Copper coils are wound straight onto the eight poles of a small motor's stator. At each end of the stack, one of these pieces keeps the wire off the iron and in its place. The same piece serves both ends.

Heights from the stack's end, radii from the axis:

- Poles 8 mm wide, 45 degrees apart. The slots between them run from a flat at 19.6 mm out to flats at 26 mm, with a corner midway between poles.
- Slot liners of 0.25 mm film stand 0.5 mm out of the stack and must not slip out.
- Coil ends lie from 20.4 to 25.6 mm and build up 2.6 mm. A 1.6 mm needle lays the wire through slot mouths of 1.9 mm.
- A wiring board rests at 6 mm. It has 1.4 mm notches at 27.9 mm, in line with the slot corners.
- Surrounding room: 54.4 mm across flats at the stack, narrowing to 53.8 mm at the roof, 7.5 mm high, round a hub of 36.7 mm.
- Winding up to 120 C; varnished and baked.
- 40,000 a year.

Heat, wire tension and fine detail point to glass-filled nylon, PA6-GF30, injection moulded.

A 1.2 mm plate covers the iron. Over each slot it has a window, with a recess 0.7 mm deep underneath that takes the liner's end and shuts it in. Two walls, 1 mm thick, rise to 6 mm above the stack, stand 6 mm apart at their foot and hold the 5.2 mm wide coil ends between them. The inner wall is cut by eight mouths, 1.9 mm wide at the plate and widening away from it, so the needle passes.

In each corner a 2 mm stud, 3 mm long, reaches into the slot inside its liner and locates the piece. A pillar above it carries a 1.2 mm pin for the wiring board. The pins end at 7.2 mm, which leaves 0.3 mm under the roof. Pins on both ends let one tool make both pieces.

Walls have 0.6 degrees of draft.

CAD program (CadQuery, mm):

```python
"""Slot insulator. z = 0 lies on the stack's end. It carries the coil ends and shuts the liners in."""

import math
import cadquery as cq

DRAFT = 1  # degrees, on plate, pillars and mouths
CORE_DRAFT = 2  # on the studs
POLES = 8
POLE_W = 8
YOKE = 26  # axis to the inside of the yoke
SLOT_FLOOR = 19.6  # axis to the back of the pole shoes
SLOT_MOUTH = 1.9
SLOT_R = 0.4
LINER_T, LINER_PLAY, LINER_R = 0.25, 0.05, 0.3  # polyester film, class B; varnish fills the play
LINER_ROOM = LINER_T + LINER_PLAY
LINER_RECESS = 0.7
PLATE_T, PLATE_BORE, PLATE_OUT, PLATE_R = 1.2, 37.6, 26.8, 2.5
RIM_T, RIM_H, RIM_DRAFT = 1, 6, 0.6
MOULD_R = 0.3  # in the insulator's inside corners
STUD_D, STUD_L, STUD_R = 2, 3, 26.7  # locate the insulator in the slots' outer corners
PILLAR_D, PILLAR_R = 2.4, 26.9  # above the studs
PIN_D, PIN_H, PIN_R = 1.2, 1.2, 27.9


def turned(x, y, degrees):
    c, s = math.cos(math.radians(degrees)), math.sin(math.radians(degrees))
    return x * c - y * s, x * s + y * c


def lean(height, degrees=DRAFT):
    """How far a drafted face leans over that height."""
    return height * math.tan(math.radians(degrees))


POLE_ANGLES = [360 / POLES * k for k in range(POLES)]
HALF_POLE = 180 / POLES
SLOT_ANGLES = [a + HALF_POLE for a in POLE_ANGLES]


def rounded(corners, radius):
    """A polygon from (x, y) corners, all rounded alike."""
    outline = cq.Sketch().polygon([*corners, corners[0]])
    return outline.vertices().fillet(radius).reset() if radius else outline


def octagon(apothem, radius=0):
    reach = apothem / math.cos(math.radians(HALF_POLE))
    return rounded([turned(reach, 0, a) for a in SLOT_ANGLES], radius)


def slot_corners(inset=0):
    """A winding slot that lies along +x, inset from the iron."""
    side, floor, yoke = POLE_W / 2 + inset, SLOT_FLOOR + inset, YOKE - inset
    half = math.radians(HALF_POLE)
    shoe = (floor * math.sin(half) - side) / math.cos(half)
    x, y = turned(yoke, -side, HALF_POLE)
    return [(floor, -shoe), (x, -y), (yoke / math.cos(half), 0), (x, y), (floor, shoe)]


def slot(inset=0, radius=0):
    return rounded(slot_corners(inset), radius)


def drafted(outline, start, height, degrees=DRAFT):
    """An outline extruded up or down from z = start, its walls leaning in by the draft."""
    return cq.Workplane(origin=(0, 0, start)).placeSketch(outline).extrude(height, taper=degrees)


def studs(start, radius, diameter, height, degrees=DRAFT):
    """A drafted round stud in each slot's corner, up or down from z = start."""
    return (
        cq.Workplane(origin=(0, 0, start))
        .polarArray(radius, HALF_POLE, 360, POLES)
        .circle(diameter / 2)
        .extrude(height, taper=degrees)
    )


bore, high = PLATE_BORE / 2, RIM_H - PLATE_T
former = drafted(octagon(PLATE_OUT, PLATE_R), PLATE_T, -PLATE_T)
former = former.cut(cq.Workplane().circle(bore + lean(PLATE_T)).extrude(PLATE_T, taper=DRAFT))

# Walls on both sides of the coil ends
taper = lean(high, RIM_DRAFT)
inner_wall = (
    cq.Workplane("XZ")
    .polyline([(bore, PLATE_T), (bore + RIM_T, PLATE_T), (bore + RIM_T - taper, RIM_H), (bore + taper, RIM_H)])
    .close()
    .revolve(360, (0, 0, 0), (0, 1, 0))
)
former = (
    former.union(drafted(octagon(PLATE_OUT, PLATE_R), PLATE_T, high, RIM_DRAFT))
    .cut(drafted(octagon(PLATE_OUT - RIM_T + taper), RIM_H, -high, RIM_DRAFT))
    .union(inner_wall)
)
former = former.faces("|Z").faces(">Z[-2]").edges().fillet(MOULD_R)

# Windows over the slots, recessed for the liners' ends
for outline, top in ((slot(LINER_ROOM, LINER_R), PLATE_T + MOULD_R), (slot(0, SLOT_R), LINER_RECESS)):
    window = cq.Workplane().placeSketch(outline).extrude(top)
    for a in SLOT_ANGLES:
        former = former.cut(window.rotate((0, 0, 0), (0, 0, 1), a))

# A pillar in each corner, with a stud for the slot below and a pin for the coil board above
former = (
    former.union(studs(LINER_RECESS, PILLAR_R, PILLAR_D, RIM_H - LINER_RECESS))
    .union(studs(LINER_RECESS, STUD_R, STUD_D, -STUD_L, CORE_DRAFT))
    .union(studs(RIM_H, PIN_R, PIN_D, PIN_H, 5))
)

# Mouths for the winding needle
mouth = (
    cq.Workplane("YZ", origin=(bore - 1, 0, 0))
    .polyline([(side * (SLOT_MOUTH / 2 + lean(abs(z - PLATE_T))), z)
               for side in (1, -1) for z in (-1, PLATE_T, RIM_H + 1)[::side]])
    .close()
    .extrude(3)
)
for a in SLOT_ANGLES:
    former = former.cut(mouth.rotate((0, 0, 0), (0, 0, 1), a))

result = former
```
